Fourteen magnets turn round the outside of a quadcopter motor's stator, and this ring holds them and closes their magnetic circuit. Heights are from the motor's mounting face.

From above, the ring is gripped by an aluminium cap with a 30.78 mm spigot, which ends in a shoulder at 16.5 mm; the cap's rim is 33.5 mm across. The grip must last down to -20 °C. The magnets are bonded inside, from 7 to 15 mm, 5.4 mm wide, with their backs on a 30.66 mm circle. The field in the air gap is about 1.1 T. Below them we need room for a dab of balancing putty, 1.4 mm high. The fixed foot of the motor ends at 4 mm.

It turns at 21,500 rpm, and about 27,000 for seconds, in damp and dust, and 8,000 are needed a year.

The ring has to carry flux, so it is mild steel, turned from tube and blackened against rust.

The bore is 30.7 mm. That leaves 0.04 mm on the diameter for the magnets' glue and makes the ring 0.08 mm tight on the spigot. Cold takes only 0.014 mm of that.

The outside is flush with the cap's 33.5 mm rim, which gives a 1.4 mm wall. Half a magnet's flux runs each way round the ring: 2.7 × 8 mm × 1.1 T over a section of 1.4 × 11.5 mm gives about 1.5 T, below saturation. A 1 mm wall would need 2.1 T, which mild steel doesn't carry well.

The ring runs from 5 to 16.5 mm. The 2 mm below the magnets take the putty, and 1 mm stays free above the foot. Small chamfers lead it onto the spigot.

The part in build123d (millimetres):

```python
"""Flux ring."""

from build123d import *

BELL_D, RING_WALL = 33.5, 1.4  # the wall carries the magnets' flux below the steel's knee
RING_BORE = BELL_D - 2 * RING_WALL
Z_RING, Z_RING_TOP = 5, 16.5


def turned(profile):
    """A solid of revolution about z from corners (radius, z)."""
    with BuildPart(mode=Mode.PRIVATE) as part:
        with BuildSketch(Plane.XZ):
            Polygon(*profile, align=None)
        revolve(axis=Axis.Z)
    return part.part


r, bore = BELL_D / 2, RING_BORE / 2
with BuildPart() as ring:
    add(turned([(bore + 0.2, Z_RING), (r - 0.2, Z_RING), (r, Z_RING + 0.2), (r, Z_RING_TOP - 0.2), (r - 0.2, Z_RING_TOP), (bore + 0.3, Z_RING_TOP),
                (bore, Z_RING_TOP - 0.3), (bore, Z_RING + 0.2)]))

result = ring.part
```
